A shaft carries a steering fin outside a pressure hull and is turned from inside by a servo. All places are radii from the hull's axis, in mm.

- Drive: a slot 4 wide across a coupling, floor at 57, mouth at 61.6; up to 1.5 N·m.
- Bushes of 10 bore: bronze, dry, 65.1 to 71.1; plastic, wet, 80 to 88.
- Between them, a recess of 13.8 diameter from 71.1 to 73.25, then an O-ring of 2 mm cord at 75.5 to 78.2 that seals on the shaft.
- The shaft goes in from the dry side, tip first, through that O-ring. The bronze bush follows over its foot, and a circlip, DIN 472 16 × 1, at 64 to 65.1 holds the bush; squeezed to go in, its ears clear a shaft of up to 8.
- Fin: its hub begins at 93 and has room to 135; a 3 mm cross pin at 125, square to the length of the coupling's slot, holds it.
- 100 N at the fin's tip, at 250; ±15° of travel.
- Sea water at 1.0 MPa pushes the shaft inward.
- Quantity: 12 a year.

The knock sets the diameter. At the outer bush's edge the moment is 100 × (250 − 88) = 16,200 N·mm. A shaft of 9.96 mm sees 167 MPa there, under the roughly 205 MPa yield of annealed 316. At 8 mm it would be over 300.

The sea pushes inward with 1.0 × 78 mm² = 78 N. A collar, 13 across and 2 thick, sits in the recess and rests on the bronze bush, with 0.15 mm of float.

The O-ring must survive assembly, and a cross hole with sharp edges would cut it. So the tip beyond radius 120 is only 7.96 mm and passes the ring without touching, a 14° ramp then opens it, and the hole's mouths are countersunk.

The foot ends in a tongue 3.96 thick, chamfered to find the slot. At 1.5 N·m it is twisted with about 49 MPa. Everything round is turned in collets; tongue and hole follow.

CAD program (build123d, mm):

```python
"""Fin shaft."""

import math
from build123d import *

BREAK = 0.5  # chamfer on edges and seams
PIN_D = 3
CLIP_AT = 64
CLIP_GROOVE_W = 1.1
INNER_BUSH_L = 6
INNER_BUSH_AT = CLIP_AT + CLIP_GROOVE_W
SHAFT_D = 10
SHAFT_END_D = 8
SHAFT_COLLAR_D = 13
SHAFT_COLLAR_L = 2
SHAFT_FOOT, SHAFT_TOP, TONGUE_T, TONGUE_TOP, TONGUE_LEAD_IN, CROSS_PIN_AT = 57.5, 132, 3.96, 63, 0.6, 125
TIP_D, TIP_AT, TIP_RAMP, PIN_MOUTH_D = 8, 120, 4, 4  # the pin's hole lies in a thinner tip, which passes through the O-ring without touching; a ramp of 14 degrees leads the ring on


def facing(point, way):
    """At a point, with z pointing out of the face."""
    return Location(Plane(point, z_dir=way))


def half_section(outline):
    """A lathe section through points (r, z). A list of three points in it is an arc, a longer list a curve."""
    runs = [run if isinstance(run, list) else [run] for run in outline]
    with BuildSketch(Plane.XZ, mode=Mode.PRIVATE) as section:
        with BuildLine():
            for run, following in zip(runs, runs[1:] + runs[:1]):
                if len(run) == 3:
                    ThreePointArc(*run)
                elif len(run) > 3:
                    Spline(*run)
                if math.dist(run[-1], following[0]) > 1e-6:
                    Line(run[-1], following[0])
        make_face()
    return section.sketch


COLLAR_AT = INNER_BUSH_AT + INNER_BUSH_L
SHAFT_R, SHAFT_TIP_R = SHAFT_D / 2 - 0.02, TIP_D / 2 - 0.02  # e7
SHAFT_LOWER = [(SHAFT_END_D / 2 - BREAK, SHAFT_FOOT), (SHAFT_END_D / 2, SHAFT_FOOT + BREAK), (SHAFT_END_D / 2, INNER_BUSH_AT + 0.2), (SHAFT_R - 0.3, INNER_BUSH_AT + 0.2), (SHAFT_R, INNER_BUSH_AT + 0.5),
               (SHAFT_R, COLLAR_AT), (SHAFT_COLLAR_D / 2, COLLAR_AT)]
SHAFT_UPPER = [(SHAFT_COLLAR_D / 2, COLLAR_AT + SHAFT_COLLAR_L), (SHAFT_R, COLLAR_AT + SHAFT_COLLAR_L), (SHAFT_R, TIP_AT - TIP_RAMP), (SHAFT_TIP_R, TIP_AT),
               (SHAFT_TIP_R, SHAFT_TOP - 2), (SHAFT_TIP_R - 0.7, SHAFT_TOP)]
PIN_MOUTHS = [facing((0, side * SHAFT_TIP_R, CROSS_PIN_AT), (0, side, 0)) for side in (-1, 1)]

with BuildPart() as shaft:
    revolve(half_section([(0, SHAFT_FOOT), *SHAFT_LOWER, *SHAFT_UPPER, (0, SHAFT_TOP)]), Axis.Z)
    with BuildSketch(Plane.YZ):
        Polygon((TONGUE_T / 2 - TONGUE_LEAD_IN, SHAFT_FOOT), (SHAFT_D, SHAFT_FOOT), (SHAFT_D, TONGUE_TOP), (TONGUE_T / 2, TONGUE_TOP), (TONGUE_T / 2, SHAFT_FOOT + TONGUE_LEAD_IN), align=None)
        mirror(about=Plane.YZ)
    extrude(amount=SHAFT_D, both=True, mode=Mode.SUBTRACT)
    with Locations(*PIN_MOUTHS):
        CounterSinkHole(PIN_D / 2, PIN_MOUTH_D / 2, TIP_D, counter_sink_angle=90)

result = shaft.part
```
